We need the eyes of a toy robot: 200,000 a year, one design for left and right.

Datum: the head's centre. Each eye has a flat round seat of 16.6 mm, centred 21.1 mm from the datum and turned 30° outwards from straight ahead. Below the eye's middle the face rises from the seat at 30°. Beside and above it the seat runs out into the face 8.1 mm from its centre, and the head's crown, fitted after the eyes, reaches over the top of the eye with a round opening of 16.3 mm on the seat's axis. A 6.7 mm hole runs straight fore and aft through the seat's centre, 10.55 mm to the side of the datum.

Behind the hole, the front of a circuit board lies 11.2 mm ahead of the datum and carries a blue LED. The eye must glow when the LED is lit and look dark when it is off.

It must give a fingernail no easy hold, and survive a fall of the 420 g toy on its face from 0.85 m, which is 3.5 J.

Light has to get through and the face may land on the floor, so I choose polycarbonate, smoked to look dark when unlit, and mould it.

A 16 mm disc fills the seat and leaves 0.15 mm to the crown's opening. Its 1.1 mm rim is bevelled by 34°. The mould opens straight ahead, 30° off the disc's axis, so the bevel still leaves 4° of draft on the worst side. It also gives a fingernail little to catch. A 12.6 mm dome rises 1.55 mm above the rim.

A 6.6 mm stub behind the disc enters the hole, locates the lens and adds surface for bonding. It ends 2.6 mm in front of the board, which leaves room for the LED. Its 4.2 mm bore brings the light up to the disc.

The shape is the same above and below its middle, so half a turn makes a left eye into a right one.

The part in CadQuery (millimetres):

```python
"""Eye lens."""

import math
import cadquery as cq

BOSS_DRAFT = 0.6
LEAD = 0.3
EYE_TURN, EYE_SEAT, EYE_D, EYE_RIM, EYE_DOME_D, EYE_RISE = 30, 21.1, 16, 1.1, 12.6, 1.6
EYE_STUB_D, EYE_STUB_BORE, EYE_STUB_Z = 6.6, 4.2, 13.8


def slope(degrees):
    return math.tan(math.radians(degrees))


def turned(profile, at=(0, 0)):
    """A solid of revolution about Z from its (radius, height) outline."""
    return cq.Workplane("XZ").polyline(profile).close().revolve(360, (0, 0), (0, 1)).translate((*at, 0))


def dome(d, z0, rise, skirt=0.5):
    """A round cap with a crowned top."""
    r = d / 2
    return (
        cq.Workplane("XZ")
        .moveTo(0, z0 - skirt)
        .lineTo(r + skirt * slope(5), z0 - skirt)
        .lineTo(r, z0)
        .threePointArc((r / 2, z0 + crown_height(r, rise, r / 2)), (0, z0 + rise))
        .close()
        .revolve(360, (0, 0), (0, 1))
    )


def crown_height(r, rise, at):
    radius = (r * r + rise * rise) / (2 * rise)
    return math.sqrt(radius * radius - at * at) - radius + rise


def eye_place(body):
    return body.translate((0, 0, EYE_SEAT)).rotate((0, 0, 0), (0, 1, 0), EYE_TURN)


EYE_X = EYE_SEAT * math.sin(math.radians(EYE_TURN))


def make_eye_lens():
    """Drawn from the head's centre as it sits in the left eye, with Z straight ahead and Y up; its hollow stub takes the light."""
    bevel = EYE_RIM * slope(EYE_TURN + 4)
    lens = turned([(0, 0), (EYE_D / 2, 0), (EYE_D / 2 - bevel, EYE_RIM), (0, EYE_RIM)])
    lens = lens.union(dome(EYE_DOME_D, EYE_RIM - 0.05, EYE_RISE))

    # The stub has its nominal diameter 4 behind its tip; its bore narrows toward the lens.
    root = 24

    def outer(z):
        return EYE_STUB_D / 2 + (z - EYE_STUB_Z - 4) * slope(BOSS_DRAFT)

    def inner(z):
        return (EYE_STUB_BORE + 0.1) / 2 - (z - 10) * slope(BOSS_DRAFT)

    stub = turned(
        [
            (inner(EYE_STUB_Z), EYE_STUB_Z),
            (outer(EYE_STUB_Z + LEAD) - LEAD, EYE_STUB_Z),
            (outer(EYE_STUB_Z + LEAD), EYE_STUB_Z + LEAD),
            (outer(root), root),
            (inner(root), root),
        ],
        (EYE_X, 0),
    )
    stub = stub.cut(eye_place(cq.Workplane("XY").workplane(offset=0.3).circle(15).extrude(11.7)))
    return eye_place(lens).union(stub)


result = make_eye_lens()
```
